At the rear of an aircraft's ground stand, a member must tie the two sides together at the top. The joint centres are level and 268 mm apart. Through each passes a 25 mm round leg, which leans outward toward the ground at 24.4 degrees from vertical. A 24 mm round rail, whose centre line meets the leg's there, ends against the leg's front; it runs forward level and splays outward by 5.3 degrees. The aircraft's cradle stands on this member at two points, 55 mm each side of the middle and 23 mm ahead of the line between the joint centres, with 400 N in all. The stand is used outdoors in salt air, and 4,800 are built each year.

Two point loads between welded ends call for a short beam, and a round tube suits the joints on both sides. It is 22 x 1.5 mm, in S235 that welds without preheating. Being thinner than the leg and the rail, it is narrow enough to land on their curves.

Each 200 N load acts 79 mm from a joint centre, so the bending moment is 15.8 N m. The section modulus is 464 mm³, which gives 34 MPa. The 23 mm offset twists each end with 4.6 N m, which adds only 5 MPa of shear.

Each end is notched twice, once to the leaning leg and once to the rail, because the centre lines of both meet at the same point. A square-cut end would touch them only at its edge and leave a gap to fill with weld. The rail's notch comes in from the front and stops at the joint centre, so that behind it only the leg's notch shapes the end. Cut right through, it would run on behind the leg, where there is no rail, and keep a quarter of the rim up to 7 mm away from the leg. The tube is sawn to length and notched in a jig that fixes the angle between the cuts and stops the rail's cutter at the joint centre, then painted with the stand.

The model, in FreeCAD:

```python
"""Stand rear top cross.

The stand is laid out with X to port, Y aft and Z up from the ground.
The finished tube has its origin at the port joint centre, X toward the starboard one, Y down and Z forward.
"""

import FreeCAD as App
import Part
from FreeCAD import Vector

STAND_FRONT = 600
STAND_REAR = 2215
STAND_TOP = 697
STAND_LEG_D = 25
STAND_RAIL_D = 24
STAND_CROSS_D = 22
STAND_WALL = 1.5
STAND_FRONT_HALF, STAND_REAR_HALF = 285, 134  # at the top rails
FOOT_X = 449
PAD = (100, 80, 3)

X = Vector(1, 0, 0)
length = 2 * STAND_REAR_HALF
reach = 12 * STAND_CROSS_D

outer = Part.makeCylinder(STAND_CROSS_D / 2, length, Vector(0, 0, 0), X)
inner = Part.makeCylinder(STAND_CROSS_D / 2 - STAND_WALL, length, Vector(0, 0, 0), X)
piece = outer.cut(inner)

# port joint, then starboard
for x, side in ((0, 1), (length, -1)):
    point = Vector(x, 0, 0)

    way = Vector(side * (STAND_REAR_HALF - FOOT_X), STAND_TOP - PAD[2], 0)
    way.normalize()
    leg = Part.makeCylinder(STAND_LEG_D / 2, reach, point - way * (reach / 2), way)
    piece = piece.cut(leg)

    # the rail's notch comes from the front and stops at the joint centre
    way = Vector(side * (STAND_REAR_HALF - STAND_FRONT_HALF), 0, STAND_REAR - STAND_FRONT)
    rail = Part.makeCylinder(STAND_RAIL_D / 2, reach, point, way)
    piece = piece.cut(rail)

result = piece.removeSplitter()
Part.show(result)
```
